Background: a slow gearmotor drives a wheeled carriage through one pair of spur gears, and the larger gear slides sideways to disengage.

Requirements for the small gear, measured from the gearbox face:
- Shaft 8 mm in diameter, 15 mm long, with a flat 3 mm from the axis between 3 and 15 mm.
- A mounting plate fills the first 3 mm.
- Mating gear: bronze, 64 teeth, module 0.6, 20°, outside diameter 39.6 mm, 30.6 mm between centres. Engaged, its teeth lie from 12.5 to 17.5 mm; released, from 6.3 to 11.3 mm. It returns under a light spring while the shaft may be turning.
- Torque 2.9 N m at the motor's current limit, either way.
- Greased housing; must come off the shaft for service.
- 400 pieces a year.

The centre distance and the mating gear leave 38 teeth, 24 mm over the tips. At 2.9 N m the tooth force is 2,900 / 11.4 = 254 N. Over 5 mm of width with a form factor of 0.38, that bends the root at about 220 MPa, which suits C45. The blank is turned and reamed, then hobbed on its bore.

Half the width of the teeth lies beyond the shaft's end, so a hub reaches back over the shaft to 3.5 mm from the gearbox, 0.5 mm clear of the plate. The released gear passes beside this hub. That limits it to 21.6 mm; at 18 mm it clears by 1.8 mm and still gives an M4 set screw 5 mm of thickness. The screw bears on the flat, 8 mm from the gearbox face.

The tooth ends on the hub side are chamfered 0.5 mm, because the returning gear meets them there.

The part in FreeCAD (millimetres):

```python
"""Motor pinion.

z = 0 is the outer end of the teeth, 17.5 mm from the gearbox face, and z runs toward the gearbox.
"""

import FreeCAD as App
import Part
from FreeCAD import Vector
from math import acos, cos, pi, radians, sin, tan

X, Z = Vector(1, 0, 0), Vector(0, 0, 1)
LEAD = 0.5  # lead-in chamfers
BACKLASH = 0.08
DRIVE_MODULE = 0.6
PINION_Z = 38
GEAR_W = 5
MOTOR_SHAFT = 8
PINION_HUB = 18
PINION_L = 14
PINION_SCREW_AT = 9.5


def polar(r, angle):
    return r * cos(radians(angle)), r * sin(radians(angle))


def gear_face(teeth, module):
    """Involute teeth, 20 degrees, with one tooth on +X."""
    pitch, pressure = module * teeth / 2, radians(20)
    base, root, tip = pitch * cos(pressure), pitch - 1.25 * module, pitch + module
    half = (module * pi / 2 - BACKLASH) / (2 * pitch) + tan(pressure) - pressure
    foot = max(base, root)

    def flank(r, side, k):
        roll = acos(min(base / r, 1))
        return Vector(*polar(r, 360 * k / teeth + side * (half - tan(roll) + roll) * 180 / pi), 0)

    edges = []
    for k in range(teeth):
        if root < foot:
            edges.append(Part.LineSegment(flank(root, -1, k), flank(foot, -1, k)).toShape())
        edges.append(Part.Arc(*(flank(r, -1, k) for r in (foot, (foot + tip) / 2, tip))).toShape())
        edges.append(Part.Arc(flank(tip, -1, k), flank(tip, 0, k), flank(tip, 1, k)).toShape())
        edges.append(Part.Arc(*(flank(r, 1, k) for r in (tip, (foot + tip) / 2, foot))).toShape())
        if root < foot:
            edges.append(Part.LineSegment(flank(foot, 1, k), flank(root, 1, k)).toShape())
        edges.append(Part.Arc(flank(root, 1, k), flank(root, 0, k + 0.5), flank(root, -1, k + 1)).toShape())
    return Part.Face(Part.Wire(edges))


def tooth_lead(teeth):
    """The cone that leads the teeth's ends into mesh."""
    tip = DRIVE_MODULE * (teeth / 2 + 1)
    cone = Part.makeCone(tip - LEAD + GEAR_W, tip - LEAD, GEAR_W)
    # The cone's seam lies in a gap between teeth
    return cone.rotated(Vector(0, 0, 0), Z, 180 / teeth)


pinion = gear_face(PINION_Z, DRIVE_MODULE).extrude(GEAR_W * Z)
pinion = pinion.common(tooth_lead(PINION_Z))
pinion = pinion.fuse(Part.makeCylinder(PINION_HUB / 2, PINION_L - GEAR_W, GEAR_W * Z))
pinion = pinion.cut(Part.makeCylinder(MOTOR_SHAFT / 2, PINION_L))

# Hub end: the outer edge and the mouth of the bore
pinion = pinion.makeChamfer(0.3, [e for e in pinion.Edges if e.CenterOfMass.z > PINION_L - 0.01])

# M4 set screw, through one wall of the hub
pinion = pinion.cut(Part.makeCylinder(4 / 2, PINION_HUB, PINION_SCREW_AT * Z, X))

result = pinion
Part.show(result)
```
